We need the left-hand link between the handle and the sliding fuse carrier of a switch, 40,000 a year. The pair moves the carrier against 300 N, so this one takes 150 N, pushing and pulling.

Measure from the carrier's trunnion. The handle's trunnion is 48.7 mm behind it, 1.3 mm higher when shut and 2.6 mm lower when open. Both are 6.85 mm thick.

Sideways from the unit's middle, the carrier's face is at 19, the handle arm's at 21.9, the trunnions' ends at 23.6 and the next device at 24.75. Heads of 8.2 x 0.8 mm cap the trunnions.

The carrier's side panel lies in the link's plane, 5.5 to 5.9 mm below the datum, from 6.5 to 38 mm behind it.

When open, the link lies in a recess of the arm that leaves 13.9 mm above the trunnions' line. Its front end stops in a round nest of 14.5 mm, with about 100 N. A stud on the arm, 3.5 mm wide at its foot, 0.9 high and coned at 45 degrees to 1.7 mm at its top, circles the rear trunnion at 19.6 mm and should click in 19 degrees above that line.

Only 2.85 mm lies between the handle's arm and the next device, so the link is a 2.2 mm plate. Glass-filled polyamide suits it: at the rear eye the load is 150 / (6.85 x 1.5) = 15 MPa. Moulding forms the eyes, the boss and the detent in one shot.

The plate is bowed upward. A straight bar as wide as the 14.4 mm eyes would strike the carrier's side panel. The bow keeps its lower edge near the trunnions' line and still leaves 14.3 mm of width at the middle.

At the front, the carrier's face lies 3 mm further in than the plate. A boss reaches to within 0.2 mm of it, so the trunnion is loaded along 4.3 mm and not only at its tip. The same eye fits the arm's nest and is the open stop.

Recesses of 9 and 10 mm sink the trunnions' heads to 0.2 mm above the plate, 0.35 mm short of the next device. The stud runs in a groove 0.9 mm deep, whose last part is only 0.5 mm deep. There the link springs out by 0.3 mm before the stud drops into its hole. With a last part 0.3 mm deep it would spring out by 0.5 mm, which would take the outer face of a 2.4 mm plate from 24.4 to 24.9 mm, 0.15 mm into the next device. The deeper groove alone would leave 0.05 mm, and the upper edge tilts out some 0.1 mm further, as the heads leave the eyes 0.1 mm of play. At 2.2 mm thick, the plate's outer face goes from 24.2 to 24.5 mm and its upper edge to about 24.6 mm, and both clear.

CAD program (build123d, mm):

```python
"""Link left, drawn where it stands in the shut unit: X 0 is the unit's middle, -Y its front, Z up.

The carrier's trunnion, from which the brief measures, is at Y -63.2, Z 93.2. Side outlines are (d, z) with d = -Y.
"""

from math import sqrt
from build123d import *

PLAY = 0.2
DRAFT = 0.5
FRONT = Plane.XZ
SIDE = Plane(origin=(0, 0, 0), x_dir=(0, -1, 0), z_dir=(-1, 0, 0))
FLANK = 19.2
REAR_EYE, FRONT_EYE, EYE_R, EYE_BORE = (14.5, 94.5), (63.2, 93.2), 7.2, 7
LINK_BACK_R = 56
LINK_BELLY_R = 41
ARM_STEP = 21.9
LINK_IN, LINK_OUT, TRUNNION_END = ARM_STEP + PLAY / 2, 24.2, 23.6
LINK_HOLE = (33.2, 100.3)
DETENT = 3.5
STUD_RISE = 0.9
STUD_BITE = 0.3  # the link springs out by this much and must stay short of the next device at 24.75


def disc(u, v, across):
    r = across / 2
    return [(u + r, v), (u, v + r, u - r, v), (u, v - r, u + r, v)]


def turned(point, centre, angle):
    return tuple((Vector(point) - centre).rotate(Axis.Z, angle) + centre)[:2]


def outline(points):
    """A face through corners (u, v), rounded corners (u, v, r) or arcs (through u, v, to u, v)."""
    with BuildSketch() as sketch:
        with BuildLine():
            if all(len(p) < 4 for p in points):
                FilletPolyline([p[:2] for p in points], radius=[sum(p[2:]) for p in points], close=True)
            else:
                for a, b in zip(points, points[1:] + points[:1]):
                    if len(b) == 4:
                        ThreePointArc(a[-2:], b[:2], b[2:])
                    elif a[-2:] != b:
                        Line(a[-2:], b)
        make_face()
    face = sketch.face()
    return face if face.normal_at().Z > 0 else -face


def pad(points, start, end, mode=Mode.ADD, on=FRONT, draft=DRAFT, pair=False):
    """Extrudes an outline from start to end, narrowing by the draft; pair repeats it on the other side."""
    solid = Solid.extrude(outline(points), (0, 0, abs(end - start)))
    if draft:
        solid = solid.draft(solid.faces().filter_by(Plane.XY, reverse=True), Plane.XY, draft)
    solid = on.offset(start) * (solid if end > start else solid.mirror(Plane.XY))
    return solid if mode == Mode.PRIVATE else add([solid, solid.mirror(Plane.YZ)] if pair else solid, mode=mode)


def pocket(points, mouth, floor, **how):
    return pad(points, mouth, floor, Mode.SUBTRACT, **how)


LINK_L = (Vector(FRONT_EYE) - REAR_EYE).length


def link_edge(radius, side, grow=0):
    """Start, middle and end of the arc that touches both eyes above (side 1) or below (side -1)."""
    a, b, reach = Vector(REAR_EYE), Vector(FRONT_EYE), radius - side * EYE_R
    centre = (a + b) / 2 + (b - a).normalized().rotate(Axis.Z, -90) * sqrt(reach**2 - LINK_L**2 / 4)
    return [tuple(centre + (p - centre).normalized() * (radius + grow))[:2] for p in (a, (a + b) / 2, b)]


def stud_way():
    """The arm's stud runs along this groove and clicks over its shallow end into the link's hole"""
    out, top = (Vector(LINK_HOLE) - REAR_EYE).normalized() * (DETENT + 2 * PLAY) / 2, ARM_STEP + STUD_RISE
    with BuildPart() as groove:
        for start, floor in ((0, top - STUD_BITE), (7.5, top + 0.1)):
            near, far = ([turned(out * s + LINK_HOLE, REAR_EYE, a) for a in (start, 15, 30)] for s in (-1, 1))
            pad([near[0], (*near[1], *near[2]), far[2], (*far[1], *far[0])], LINK_IN, floor, on=SIDE, draft=0)
    return groove.part


back, belly, (d, z) = link_edge(LINK_BACK_R, 1), link_edge(LINK_BELLY_R, -1), FRONT_EYE
with BuildPart() as link:
    pad([back[0], (*back[1], *back[2]), (d + EYE_R, z, *belly[2]), (*belly[1], *belly[0]), (REAR_EYE[0] - EYE_R, REAR_EYE[1], *back[0])],
        LINK_IN, LINK_OUT, on=SIDE, draft=0)
    chamfer(link.faces().sort_by(Axis.X)[0].edges(), 0.4)
    pad(disc(*FRONT_EYE, 2 * EYE_R - 0.2), LINK_IN, FLANK, on=SIDE)
    add(stud_way(), mode=Mode.SUBTRACT)
    pocket(disc(*LINK_HOLE, DETENT), LINK_OUT, LINK_IN, on=SIDE, draft=0)
    for place, recess in ((REAR_EYE, 10), (FRONT_EYE, 9)):
        pocket(disc(*place, EYE_BORE), LINK_OUT, FLANK, on=SIDE, draft=0)
        pocket(disc(*place, recess), LINK_OUT, TRUNNION_END - 0.1, on=SIDE, draft=0)

result = link.part
```
